This part carries the swinging side cutter on the robot's 3 mm mowing deck, and should come off with it. Datum: the swing axis at the part's top face; outboard and aft positive, in mm.

On top of it stand:
- the swivel stem at (0, 0), with a 40 collar and a 24.8 tail;
- the actuator's post at (−555, 78), with a 16 spigot;
- an end stop at (−8, 136), 44 wide, whose brace runs back to (−52, 160).

Below it, the flat top of the deck's wing ends about 30 ahead of the axis, and a seam between wing and main deck runs at −197. Keep clear of a motor flange whose near edge is at y −210, and of a deck bracket that fills the corner inboard of −206 and ahead of −137.

Loads: arm and head weigh 23 kg, taken 457 out. The actuator can pull on its post with 1.3 kN, 90 above the plate. Wet grass. 60 a year.

The swing axis overhangs the deck, so the base has to be stiff in itself. Even swung straight aft, arm and head would load the wing's edge with no more than 226 N × (0.457 + 0.030) m = 110 N m. Over the 215 mm wide part that leads back to the wing, 8 mm plate gives 2,290 mm³ and 48 MPa. At the actuator's post the strip is 90 mm wide, less the 16 mm hole: 1.3 kN × 90 mm on 790 mm³ is 148 MPa at most. S235 takes both.

One flat laser cutting joins stem, post and stop, so the actuator's forces close within it and spare the thin deck. A lobe aft holds the stop and its brace. A long arm inboard holds the post. The notch between them and the front part clears the deck bracket.

Six M8 bolts hold it, three in the wing and three in the main deck, so it also ties the two across their seam. Stem and post sit in 25 and 16.2 mm holes and are welded.

CAD program (build123d, mm):

```python
"""Swing base. Its underside is at z = 0, so the brief's datum is at z = 8."""

from functools import cache
from math import cos, radians, sin
from build123d import *

SWING_RANGE = 60
SWING_CRANK = 90
SWING_ANCHOR = 555
BASE_T, BASE_BOLTS = 8, [(-140, -170), (-60, -170), (25, -170), (-235, -25), (-335, 95), (-500, 45)]


def polar(r, angle, about=(0, 0)):
    return about[0] + r * cos(radians(angle)), about[1] + r * sin(radians(angle))


EAR_AT = polar(SWING_CRANK, 90 - SWING_RANGE / 2)
POST_AT = (-SWING_ANCHOR, EAR_AT[1])
CLEAR = {3: 3.4, 4: 4.5, 5: 5.5, 6: 6.6, 8: 9, 10: 11, 12: 13.5, 16: 17.5}


def outline(points, radius=0, on=Plane.XY):
    """A closed sketch; a point's third number rounds that corner."""
    with BuildSketch(on) as sketch:
        Polygon(*[p[:2] for p in points], align=None)
        for p in points:
            if r := p[2] if len(p) > 2 else radius:
                fillet(sketch.vertices().sort_by_distance((*p[:2], 0))[0], r)
    return sketch.sketch


def plate(points, t, radius=0, on=Plane.XY, mode=Mode.ADD):
    extrude(outline(points, radius, on), t, dir=on.z_dir, mode=mode)


def boss(d, z0, z1, points=((0, 0),), on=Plane.XY, mode=Mode.ADD):
    with BuildSketch(on.offset(z0)) as sketch:
        with Locations(*points):
            Circle(d / 2)
    extrude(sketch.sketch, z1 - z0, dir=on.z_dir, mode=mode)


def holes(d, z0, z1, points=((0, 0),), on=Plane.XY):
    boss(d, z0, z1, points, on, Mode.SUBTRACT)


@cache
def make_swing_base():
    with BuildPart() as part:
        end = POST_AT[0] - 25
        plate([(-165, -190), (50, -190), (50, 30), (25, 165), (-70, 185), (-130, 115), (end, 115), (end, 25), (-330, 25), (-255, -48), (-165, -48)], BASE_T, 12)
        holes(25, 0, BASE_T)
        holes(16.2, 0, BASE_T, [POST_AT])
        holes(CLEAR[8], 0, BASE_T, BASE_BOLTS)
    return part.part


result = make_swing_base()
```
